This piece is screwed under a small drone, and a 0.5 kg camera gimbal turns on it without end. Depths are in mm from the face that meets the aircraft.
- Aircraft mount: 6 mm spigot reaching 1.4 deep, with a 1.5 mm round key at its front edge; four M2.5 screws on a 12 mm circle, at 45 degrees to fore and aft.
- Motor bell, 34.5 across: seats at 4.0; web 0.8 thick with a 15 mm bore; four M2 screws from below on a 16 mm square; 2 mm dowel at radius 11.3, 67.5 degrees from aft toward the right.
- Two bearings, bore 10, inner rings 11.3 across: at 5.1 to 9.1 and 13.9 to 17.9, with a 4.8 mm spacer between the inner rings, clamped by an M9 x 0.5 nut 2.3 thick.
- A 6.5 mm slip ring with a contact board goes inside; board face at 1.4, leads out below.
- Load: 50 N sideways, at a depth of 78.5 mm.
- 500 a year, outdoors.

The side load bends whatever joins the aircraft to the bearings, so cap and spindle are one piece with no joint between them. It is turned from 7075-T6 and then drilled.

The journal is 9.99 mm and the slip ring's bore 6.55, which leaves a 1.72 mm wall. At the upper bearing's shoulder the moment is 50 x 73.4 = 3,670 N mm on a section modulus of 80 mm³: 46 MPa, far below yield.

The bore stops at a shoulder under the 6 mm mount hole, so the contact board finds its depth by itself when the slip ring is pushed in from the tail.

The cap is only 4 mm thick, yet the M2.5 holes are drilled 4.3 deep. They end in the bell's pilot, which stands 0.8 mm below the cap, and stay blind. The bell's M2 holes come from below and stop 0.5 mm short of the top. Both kinds must be finished with a flat-ended cutter, since only 0.5 mm is left beyond them: an ordinary 118-degree drill point is 0.62 mm long in the M2.5 holes and would break through above the upper bearing, and at 0.48 mm it would leave next to nothing over the M2 holes. The key's notch continues down beside the board, so that a pin can hold the board's heading while its bond sets.

The part in FreeCAD (millimetres):

```python
"""Yaw cap. Cap and yaw spindle in one piece. The mount's spigot enters the centre hole, and its key the notch; x runs aft, z up,
and the face that meets the aircraft lies at z = 14.7.
The slip ring, with the contact board on it, goes in from the tail as far as the shoulder under that hole."""

import math
import FreeCAD as App
import Part
from FreeCAD import Vector

M2 = 2
CORE = {1.6: 1.25, 2: 1.6, 2.5: 2.05}  # tap drills
PIN_HOLE = 2.03
PIN_DRILL = 1.85
EDGE = 0.2  # break at the seams
LEAD = 0.3  # lead-in of seats and spigots
MOTOR_R = 17.25
GAP = 0.3
BELL_FACE = 10.7
BELL_FLOOR = 9.9
PILOT_R = 7.5
PILOT_PLAY = 0.315 - 0.3
BELL_SQUARE = 16
DOWEL_ANGLE = 67.5
GLUE = 0.025
BEARING_RI = 5
RACE_R = 5.65
JOURNAL_R = BEARING_RI - 0.005  # the inner rings slide on
YAW_FLANGE = 3.2  # the lower bearing's underside lies so far below z = 0
TAIL_D = 9
TAIL_RUN_OUT = 1
MAGNET_T = 2
BOARD_T = 0.8
CAP_T, CAP_HOLE = 4, 3
MOUNT_R, MOUNT_D = 6, 2.5
MOUNT_DEPTH = (3.6, 4.3)  # tapped and drilled
CAP_SCREW_DEPTH, CAP_DOWEL_DEPTH = (2.8, 3.5), (2.4, 3)  # tapped or reamed, and drilled
CAP_KEY = 1.5  # a notch in the centre hole that takes the mount's key and gives the heading
CONTACT_DEPTH = 1.4
SLIP_R = 3.25
CAP_TOP = BELL_FACE + CAP_T
NUT_T = GAP + MAGNET_T
YAW_STACK = (-YAW_FLANGE, BELL_FLOOR - GAP)


def polar(r, angle):
    return r * math.cos(math.radians(angle)), r * math.sin(math.radians(angle))


def corners(a, b):
    return [(a, b), (-a, b), (-a, -b), (a, -b)]


BELL_HOLES = corners(BELL_SQUARE / 2, BELL_SQUARE / 2)
DOWEL = polar(BELL_SQUARE / math.sqrt(2), DOWEL_ANGLE)
MOUNT_HOLES = [polar(MOUNT_R, 45 + 90 * k) for k in range(4)]


def section(points):
    """The half section of a turned piece, as radius and z."""
    vectors = [Vector(r, 0, z) for r, z in points]
    return Part.Face(Part.makePolygon(vectors + vectors[:1]))


def bore(shape, d, depth, point, z, way=1):
    """A hole from height z, down or (way = -1) up."""
    x, y = point
    bottom = z - depth if way > 0 else z
    return shape.cut(Part.makeCylinder(d / 2, depth, Vector(x, y, bottom)))


def tapped(shape, d, depth, drilled, point, z, way=1):
    shape = bore(shape, d, depth, point, z, way)
    return bore(shape, CORE[d], drilled, point, z, way)


def reamed(shape, d, depth, drilled, point, z, way=1):
    shape = bore(shape, d, depth, point, z, way)
    return bore(shape, PIN_DRILL, drilled, point, z, way)


def spindle(stack):
    """From the tail: the nut's thread, the journal of both bearings, and the shoulder for the upper one."""
    (rear, front), r = stack, TAIL_D / 2 - 0.01
    tail, step = rear - NUT_T, rear + TAIL_RUN_OUT
    return [(r - LEAD, tail), (r, tail + LEAD), (r, step), (JOURNAL_R - LEAD, step), (JOURNAL_R, step + LEAD), (JOURNAL_R, front), (RACE_R, front), (RACE_R, front + GAP)]


def led_in(radius, mouth, end):
    """A seat with a chamfered mouth."""
    lead = LEAD if end > mouth else -LEAD
    return [(radius + LEAD, mouth), (radius, mouth + lead), (radius, end)]


CAP_OUTSIDE = [(PILOT_R - PILOT_PLAY - LEAD, BELL_FLOOR), (PILOT_R - PILOT_PLAY, BELL_FLOOR + LEAD), (PILOT_R - PILOT_PLAY, BELL_FACE), (MOTOR_R - EDGE, BELL_FACE), (MOTOR_R, BELL_FACE + EDGE), (MOTOR_R, CAP_TOP - LEAD), (MOTOR_R - LEAD, CAP_TOP)]
CONTACT_TOP = CAP_TOP - CONTACT_DEPTH
CONTACT_Z = CONTACT_TOP - BOARD_T
KEY_AT = (-CAP_HOLE, 0)

tail = YAW_STACK[0] - NUT_T
inside = led_in(CAP_HOLE, CAP_TOP, CONTACT_TOP) + led_in(SLIP_R + GLUE, tail, CONTACT_TOP)[::-1]
cap = section(spindle(YAW_STACK) + CAP_OUTSIDE + inside).revolve(Vector(0, 0, 0), Vector(0, 0, 1), 360)
cap = bore(cap, CAP_KEY, CAP_TOP - CONTACT_Z, KEY_AT, CAP_TOP)
for point in MOUNT_HOLES:
    cap = tapped(cap, MOUNT_D, *MOUNT_DEPTH, point, CAP_TOP)
for point in BELL_HOLES:  # the bell is screwed on from inside
    cap = tapped(cap, M2, *CAP_SCREW_DEPTH, point, BELL_FACE, -1)
cap = reamed(cap, PIN_HOLE, *CAP_DOWEL_DEPTH, DOWEL, BELL_FACE, -1)

result = cap
Part.show(result)
```
